Four circuit boards, each 110 x 32 mm, stand round a painted steel tube of 30 mm in a robot arm's link. A collar near each end of the boards holds them. Each board has one M2.5 screw per collar, 12 mm to the side of its centre line and on opposite sides at its two ends, and rests on a 2 mm insulating pad with its underside 19.5 mm from the tube's axis. The tube has bare bands for the collars and may not be drilled there. Loads are only the boards' weight and the pull of their plugs. Twenty collars are needed a year.

Pads and boards set the faces: 19.5 less 2 mm puts them 17.5 mm from the axis, so the collar is a 35 mm square. It is milled from 7075 plate, 10 mm thick, with 3 mm corners, then anodised black.

The bore is 30.25 mm. The 0.25 mm of room suits drawn tube and leaves a film for epoxy, which holds the collar without a hole in the tube. In the middle of each side only 2.4 mm of metal is left, too little for a thread. The boards' screws sit 12 mm off the middle, toward the corners, where the metal is 8.3 mm deep. The M2.5 threads go in 5 mm there and stay clear of the bore. All four sides are alike, so the same piece, turned over, serves the other end.

The part in OpenSCAD (millimetres):

```openscad
// Board collar.

$fn = 192;

EPS = 0.01;
EPOXY = 0.25;
LEAD = 0.3;  // lead-in chamfer
THREAD_PITCH = 0.45;  // M2.5
TUBE_OD = 30;
COLLAR = 35;
COLLAR_T = 10;
CORNER_R = 3;
BOARD_HOLE = 12;

// The cutters go down from a mouth at the origin.
module drilled(diameter, depth) {
    translate([0, 0, -depth])
        cylinder(d = diameter, h = depth + EPS);
}

// Threads at the major diameter; a blind one has its core drilled on past the tap.
module tapped(size, depth) {
    drilled(size, depth);
    drilled(size - THREAD_PITCH, depth + 2.5 * THREAD_PITCH);
}

module lead_in(diameter, size = LEAD) {
    translate([0, 0, -size - 0.1])
        cylinder(r1 = diameter / 2 - 0.1, r2 = diameter / 2 + size + EPS, h = size + 0.1 + EPS);
}

// A bored seat with its lead-in.
module seat(diameter, depth) {
    drilled(diameter, depth);
    lead_in(diameter);
}

// Bonded round the tube; a board is screwed to each of its four sides.
module board_collar() {
    difference() {
        linear_extrude(COLLAR_T, center = true)
            offset(r = CORNER_R)
                square(COLLAR - 2 * CORNER_R, center = true);

        translate([0, 0, COLLAR_T / 2])
            seat(TUBE_OD + EPOXY, COLLAR_T + EPS);

        for (angle = [0 : 90 : 270])
            rotate(angle)
                translate([COLLAR / 2, -BOARD_HOLE, 0])
                    rotate([0, 90, 0])
                        tapped(2.5, 5);
    }
}

board_collar();
```
